The radio box on a robot's rear deck needs its outer skin: rear, top and front edge. Separate flat plates close the sides and the front. Datum: the outer face of the tray's rear flange at its underside; x forward, y right, z up, in mm.

- The tray's flange has M4 threads at y ±70, z 18.
- The front plate's outer face is at x 312, and it is 148 high. Rain must not get in over it.
- The side plates' inner faces are at y ±93.
- A radio 50 high stands between x 113 and 247, with its top at z 54. An antenna with an M16 stud goes above it, at x 180, y 30.
- Facing a person behind the robot: a 22 mm stop button at y −55, z 52, with a block 42 deep; a 50 mm speaker at y 20, z 53; a microphone at y 70, z 53; and three 6 mm toggle switches that can be seen and worked from above.

60 a year.

One sheet can form all three faces, so rain finds no joint between them. I use 2 mm 5052 aluminium, which bends without cracking at a 3 mm inside radius. It is laser-cut flat with all its holes, then gets three bends.

The rear face rises 83 mm, enough for button, speaker and microphone. From there a slope of 25° runs up to 153 mm. It turns the three switches toward a standing person and sheds water. The top is level, so that the antenna stands upright. At the front the sheet turns down by 14 mm outside the front plate and covers that joint like an eave.

The sheet is 186 mm wide and fits between the planes of the side plates, which are welded to its edges. That stiffens the thin sheet.

Speaker and microphone sit behind 5 mm holes: seventeen in two rings round a centre for the one, a single hole for the other. Two screws hold the rear edge to the tray.

The part in CadQuery (millimetres):

```python
"""Deck box hood. Here x points to the rear, and the brief's datum lies at x = 370; y and z are as in the brief."""

import math
import cadquery as cq

BOX_FRONT = 58
BOX_REAR = 372
BOX_W = 95
BOX_H = 153
BOX_RIDGE = 222
BOX_SLOPE = 25
BOX_T = 2
BOX_R = 3
BOX_LIP = 14
CLEARANCE = {3: 3.4, 4: 4.5, 5: 5.5, 6: 6.6, 8: 9, 10: 11}  # ISO 273 medium

SMALL_SOCKET_HOLE = 16.4
SWITCH_HOLE = 22.4
BOX_EAVE = BOX_H - (BOX_REAR - BOX_RIDGE) * math.tan(math.radians(BOX_SLOPE))
HOOD_SCREW_Z = 18
HOOD_SCREW_Y = (-70, 70)
STOP_AT, SPEAKER_AT, MICROPHONE_AT = (-55, 52), (20, 53), (70, 53)  # in the box's rear face


def block(points, r):
    """A block across the hood's width, with its upper corners rounded."""
    return (
        cq.Workplane("XZ")
        .polyline(points)
        .close()
        .extrude(BOX_W - BOX_T, both=True)
        .edges("|Y and (not <Z)")
        .fillet(r)
    )


# Bent sheet
outside = block(
    [
        (BOX_REAR, 0),
        (BOX_REAR, BOX_EAVE),
        (BOX_RIDGE, BOX_H),
        (BOX_FRONT - BOX_T, BOX_H),
        (BOX_FRONT - BOX_T, 0),
    ],
    BOX_R + BOX_T,
)
inside = block(
    [
        (BOX_REAR - BOX_T, 0),
        (BOX_REAR - BOX_T, BOX_EAVE - BOX_T * math.tan(math.radians((90 - BOX_SLOPE) / 2))),
        (BOX_RIDGE - BOX_T * math.tan(math.radians(BOX_SLOPE / 2)), BOX_H - BOX_T),
        (BOX_FRONT, BOX_H - BOX_T),
        (BOX_FRONT, 0),
    ],
    BOX_R,
)
below_lip = cq.Workplane("XY", origin=(BOX_FRONT, 0, 0)).box(
    4 * BOX_T, 2 * BOX_W, BOX_H - BOX_LIP, centered=(True, True, False)
)
hood = outside.cut(inside).cut(below_lip)

# Toggles in the slope
slope = math.radians(BOX_SLOPE)
slope_plane = cq.Plane(
    origin=(BOX_RIDGE, 0, BOX_H),
    xDir=(math.cos(slope), 0, -math.sin(slope)),
    normal=(math.sin(slope), 0, math.cos(slope)),
)
toggles = (
    cq.Workplane(slope_plane)
    .pushPoints([(s, -72) for s in (32, 62, 92)])
    .circle(6.4 / 2)
    .extrude(-BOX_T)
)

# Antenna hole in the top
antenna_hole = (
    cq.Workplane("XY", origin=(190, 30, BOX_H))
    .circle(SMALL_SOCKET_HOLE / 2)
    .extrude(-BOX_T)
)

# Screws, stop switch, microphone and speaker in the rear face
rear_holes = (
    cq.Workplane("YZ", origin=(BOX_REAR, 0, 0))
    .pushPoints([(y, HOOD_SCREW_Z) for y in HOOD_SCREW_Y])
    .circle(CLEARANCE[4] / 2)
    .pushPoints([STOP_AT])
    .circle(SWITCH_HOLE / 2)
    .pushPoints([MICROPHONE_AT, SPEAKER_AT])
    .circle(5 / 2)
    .extrude(-BOX_T)
)
speaker_holes = (
    cq.Workplane("YZ", origin=(BOX_REAR, *SPEAKER_AT))
    .polarArray(18 / 2, 0, 360, 6)
    .circle(5 / 2)
    .polarArray(34 / 2, 0, 360, 10)
    .circle(5 / 2)
    .extrude(-BOX_T)
)

result = hood.cut(toggles).cut(antenna_hole).cut(rear_holes).cut(speaker_holes)
```
